Two of these plates stand 82 mm apart as the sides of an indoor tracked robot, and one design must serve left and right, 2,000 a year. Positions are (aft, up) in mm from the midpoint between two axle seats at (±84, 0), 40 mm above the ground, of which 18 mm stays free. Either seat takes a 37 mm gearbox, with a 12 mm boss 7 mm nearer the middle and M3 threads on a 31 mm circle, or an M6 idler axle at ±87 that slides 2.5 mm outward and 12 mm inward and carries 32 N, 22.5 mm outside the plate. M5 screws hold the floor (-15, 0), (34.5, 0) and bumper (-111.5, 1); M4 screws the deck (5, 48.5), (32, 48.5), cab (-30.5, 86), (68.5, 86) and tail (106, 22), (106, 35). Posts for a track cover stand at (-26, 13.5), (33, 13.5), (-68.5, 41), (75.5, 41), (-64.5, 15.5) and (71.5, 15.5). The cab's nose slopes at 50° and needs a backing 0.5 mm behind it, from (-118.1, 28.4) to (-113.6, 33.8).

Everything meets at this plate, so it is best flat: a laser blank of 1.5 mm steel, powder coated, has all its holes true to each other and no bend that would make it left- or right-handed.

Both ends get the same 19.5 mm radius lobe, just larger than the gearbox, which leaves 20.5 mm above the ground. Each lobe has three M3 holes, a 12.5 mm hole for the boss and a 6.6 mm slot for the idler's axle. The slot runs into the boss hole, and that gives the axle its long way inward when a belt is fitted. Outward it ends 2.5 mm beyond the working place.

The idler's load tilts its axle with 32 × 22.5 = 720 N mm, which the plate takes round the slot. The six posts are clinched in 7.1 mm holes, so no loose spacers get lost. A large side window opens the upper part.

The part in build123d (millimetres):

```python
"""Side plate. One plate serves both sides: each lobe takes a gearmotor or an idler's axle.

Points are (aft, up) from a place on the ground; the midpoint between the two axle seats is (-5, 40) here.
"""

import math
from build123d import *

SHEET = 1  # the folded body
PLATE = 1.5  # side plates, bumper and servo bracket
CLEAR = {2: 2.4, 3: 3.4, 4: 4.5, 5: 5.5, 6: 6.6}  # clearance holes by thread
CLINCH_HOLE = {3: 4.2, 4: 7.1, 5: 7.1}
STUD = 4
AXLE_Z = 40
MID_Y = -5  # the right track is the left one turned half round about this place
LOBE_PITCH = 168  # between the two gearbox seats of a side plate
SHAFT_OFFSET = 7  # output shaft from the gearbox's middle, as on every 37GB gearbox
WHEELBASE = 164
FRONT_LOBE_Y, REAR_LOBE_Y = MID_Y - LOBE_PITCH / 2, MID_Y + LOBE_PITCH / 2
DRIVE_Y = FRONT_LOBE_Y + SHAFT_OFFSET
IDLER_Y = DRIVE_Y + WHEELBASE
MOTOR_BOSS_D = 12
MOTOR_PCD = 31
MOTOR_SCREW_ANGLES = (90, 210, 330)  # three of its six threads are used
TENSION_TRAVEL = 2.5  # beyond where it stands; the other way it slackens the belt by 25 mm, to get it on
SILL_Z, BELTLINE_Z, SHOULDER_Z, TOP_Z = 26.5, 100.5, 120.5, 133.5
LOBE_R, TAIL_Y, TAIL_SLOPE = 19.5, 109, 55
TAIL_TOP_Y = 84
TAIL_KNEE_Z = SHOULDER_Z - (TAIL_Y - TAIL_TOP_Y) * math.tan(math.radians(TAIL_SLOPE))
FINGER_Y, FINGER_H = -125, 15
THROAT_Y, THROAT_Z = -82.5, 72
PRONG_TIP = (10, 17)  # the prong's two corners, measured up the slope of the cab's nose (the grille), which it backs
PILLAR = [(-90, 80), (-90, 89), (-58, TOP_Z)]
SKYLINE = [(-16.5, TOP_Z), (-16.5, 131.5), (-21.5, 127.5), (-16, 127.5), (0, 122.5), (4.5, 114.5), (12, SHOULDER_Z), (50, SHOULDER_Z),
           (58, TOP_Z), (80, TOP_Z), (80, 131.5), (73, 124.5), (79.5, 124.5), (79.5, SHOULDER_Z), (TAIL_TOP_Y, SHOULDER_Z)]
SIDE_WINDOW = [(-73.5, BELTLINE_Z), (-13.5, BELTLINE_Z), (-13.5, 107), (-4, 107), (1.5, 112), (-2.5, 120),
               (-17.5, 124.5), (-26, 124.5), (-34, 117.5), (-59.5, 117.5)]
SENSOR_MOUNTS = [(-51, 125.5), (73, 118)]  # spare holes for side-looking sensors
SIDE_SLOTS, SIDE_SLOT = [(78.5, 102.5), (87, 87), (87, 83.5)], (11, 1.6)
ROOF_SCREWS = [(-35.5, 126), (63.5, 126)]
DECK_SCREWS = [(0, 88.5), (27, 88.5)]
FLOOR_SCREWS = [(-20, AXLE_Z), (29.5, AXLE_Z)]
REAR_SCREWS = [(101, 62), (101, 75)]
BUMPER_SCREW = (-116.5, 41)
BONNET_Z = 93.5
CAB_SLOPE = 50
GRILLE_L = 41.5
BONNET_FRONT_Y = -104
NOSE_PLAY = 0.5  # behind the cab's nose, to the prongs and the deck that back it
GUARD_Y = -1.5
GUARD_SCREW_PITCH, GUARD_SCREW_Z = 59, 53.5
GUARD_SCREWS = [(GUARD_Y + side * GUARD_SCREW_PITCH / 2, GUARD_SCREW_Z) for side in (-1, 1)]
GUARD_STUD_PITCH, GUARD_STUD_Z, GUARD_FOOT_PITCH, GUARD_FOOT_Z = 144, 81, 136, 55.5
GUARD_STUDS = [(GUARD_Y + side * GUARD_STUD_PITCH / 2, GUARD_STUD_Z) for side in (-1, 1)]
GUARD_FEET = [(GUARD_Y + side * GUARD_FOOT_PITCH / 2, GUARD_FOOT_Z) for side in (-1, 1)]


def slant(point, angle, length):
    """The point that lies length away at angle."""
    return point[0] + length * math.cos(math.radians(angle)), point[1] + length * math.sin(math.radians(angle))


def outline(*points):
    """A polygon's corners, anticlockwise."""
    area = sum(a[0] * b[1] - a[1] * b[0] for a, b in zip(points, points[1:] + points[:1]))
    return points if area > 0 else points[::-1]


def corners(sketch, *points):
    """The sketch's corners nearest to the points."""
    return [sketch.vertices().sort_by_distance((*p, 0))[0] for p in points]


def ramp(y, z, slope):
    """A plane across the robot that rises from (y, z) toward the tail."""
    return Plane((0, y, z), x_dir=(1, 0, 0), z_dir=(0, -math.sin(math.radians(slope)), math.cos(math.radians(slope))))


GRILLE = ramp(*slant((BONNET_FRONT_Y, BONNET_Z), CAB_SLOPE, -GRILLE_L), CAB_SLOPE)

prong = [tuple(GRILLE.from_local_coords((0, up, -SHEET - NOSE_PLAY)))[1:] for up in PRONG_TIP]
with BuildPart() as plate:
    with BuildSketch() as side:
        Polygon(*outline((THROAT_Y, SILL_Z), (THROAT_Y, THROAT_Z), *prong, *PILLAR, *SKYLINE,
                         (TAIL_Y, TAIL_KNEE_Z), (TAIL_Y, AXLE_Z), (REAR_LOBE_Y + 12, SILL_Z)), align=None)
        with Locations((FRONT_LOBE_Y, AXLE_Z), (REAR_LOBE_Y, AXLE_Z)):
            Circle(LOBE_R)
        with Locations((FINGER_Y, BUMPER_SCREW[1])):
            RectangleRounded(FRONT_LOBE_Y - FINGER_Y, FINGER_H, 1.5, align=(Align.MIN, Align.CENTER))
        fillet(corners(side, (THROAT_Y, AXLE_Z + LOBE_R), (THROAT_Y, THROAT_Z), *PILLAR, (TAIL_Y, AXLE_Z)), 3)
        fillet(corners(side, *prong), 1)
        Polygon(*outline(*SIDE_WINDOW), align=None, mode=Mode.SUBTRACT)
        with Locations(*SIDE_SLOTS):
            Rectangle(*SIDE_SLOT, mode=Mode.SUBTRACT)
        for lobe_y, inward in ((FRONT_LOBE_Y, 1), (REAR_LOBE_Y, -1)):
            with Locations(*[slant((lobe_y, AXLE_Z), angle, MOTOR_PCD / 2) for angle in MOTOR_SCREW_ANGLES]):
                Circle(CLEAR[3] / 2, mode=Mode.SUBTRACT)
            with Locations((lobe_y + inward * SHAFT_OFFSET, AXLE_Z)):
                Circle(MOTOR_BOSS_D / 2 + 0.25, mode=Mode.SUBTRACT)
            with Locations((lobe_y, AXLE_Z)):  # the idler's slot, which tensions the belt
                SlotCenterPoint((0, 0), (IDLER_Y - REAR_LOBE_Y + TENSION_TRAVEL, 0), CLEAR[6], mode=Mode.SUBTRACT)
        with Locations(*ROOF_SCREWS, *DECK_SCREWS, *REAR_SCREWS, *SENSOR_MOUNTS):
            Circle(CLEAR[4] / 2, mode=Mode.SUBTRACT)
        with Locations(*FLOOR_SCREWS, BUMPER_SCREW):
            Circle(CLEAR[5] / 2, mode=Mode.SUBTRACT)
        for places, d in ((GUARD_SCREWS, 5), (GUARD_STUDS + GUARD_FEET, STUD)):
            with Locations(*places):
                Circle(CLINCH_HOLE[d] / 2, mode=Mode.SUBTRACT)
    extrude(amount=PLATE)

result = plate.part
```
